A prosthetic finger is closed by a nut that slides back along a screw in the palm. This part connects the nut to the finger. The product has four such fingers, so 400 are needed a year.

Positions are from the knuckle hinge, forward and upward, with the finger straight:
- Finger's pin: 3 mm, at (6, -6). It swings with the finger through 90 degrees.
- Nut's pin: 2 mm, at (-11, -6.5). It runs 12 mm straight back to close the finger.
- Room across: a fork 1.8 mm wide in the nut, a slot 2.0 mm wide in the finger.

What it has to do:
- Pull with 125 N in a grip, and hold 380 N when the wearer carries a heavy load.
- Let a straight finger fold by 80 degrees when its back is struck, while the nut stands still. A spring in the finger opens it again.
- Work in the open, with little grease.

The pins stand 17 mm apart, so that is the working length. The fold decides the rest: with the nut still and the finger bent by 80 degrees, the pins are only 6.1 mm apart, so the nut's pin needs 10.9 mm of free travel. A slot 13.2 mm long and 2.2 mm wide gives it 11.2 mm. The link can then pull but never push, and the finger's spring keeps the slot's end on the pin.

It is a flat part, laser-cut from 1.5 mm phosphor bronze, which runs on steel pins with little grease and clears the 1.8 mm fork. Only the finger's eye is reamed, to 3.03 mm.

The ends have radii of 2.3 and 2.8 mm. Beside the slot two rails of 1.2 x 1.5 mm remain, so 380 N gives 380 / 3.6 = 106 MPa. The 2 mm pin presses the slot's end with 127 MPa, but only under the carried load.

The model, in build123d:

```python
"""Drive link. It only pulls: the finger's spring keeps the slot's end against the nut's pin.

The origin is at the nut's pin, not at the knuckle hinge: x runs to the finger's pin, and z from one flat face through the thickness.
"""

import math
from build123d import *

RUN = 0.03
CRANK_PIN = 3
LINK_PIN = 2
LINK_LENGTH = 17
LINK_T = 1.5
EYE_R = 2.3
CRANK_EYE_R = 2.8
FOLD, FOLD_SLOT = 11, 2.2  # the link's slot lets a finger that is struck on its back fold by 80 degrees
Z = Vector(0, 0, 1)


def rim(circles):
    """The outline round a ring of circles (x, y, r) that are listed anticlockwise."""
    tangents = []
    for (x0, y0, r0), (x1, y1, r1) in zip(circles, circles[1:] + circles[:1]):
        tangents.append(math.atan2(y1 - y0, x1 - x0) - math.acos((r0 - r1) / math.hypot(x1 - x0, y1 - y0)))
    spot = lambda c, a: Vector(c[0] + c[2] * math.cos(a), c[1] + c[2] * math.sin(a))
    edges = []
    for k, circle in enumerate(circles):
        a, b = tangents[k - 1], tangents[k]
        edges.append(Edge.make_three_point_arc(spot(circle, a), spot(circle, a + (b - a) % math.tau / 2), spot(circle, b)))
        edges.append(Edge.make_line(spot(circle, b), spot(circles[(k + 1) % len(circles)], b)))
    return Face(Wire(edges))


def link_outline():
    return rim([(0, 0, EYE_R), (LINK_LENGTH, 0, CRANK_EYE_R)])


def link_slot():
    with BuildSketch() as sketch:
        with Locations((-(LINK_PIN + RUN) / 2, 0)):
            SlotOverall(FOLD + FOLD_SLOT, FOLD_SLOT, align=(Align.MIN, Align.CENTER))
    return sketch.sketch


with BuildPart() as part:
    extrude(link_outline(), LINK_T, dir=Z)
    extrude(link_slot(), LINK_T, dir=Z, mode=Mode.SUBTRACT)
    with Locations((LINK_LENGTH, 0)):
        Hole((CRANK_PIN + RUN) / 2)

result = part.part
```
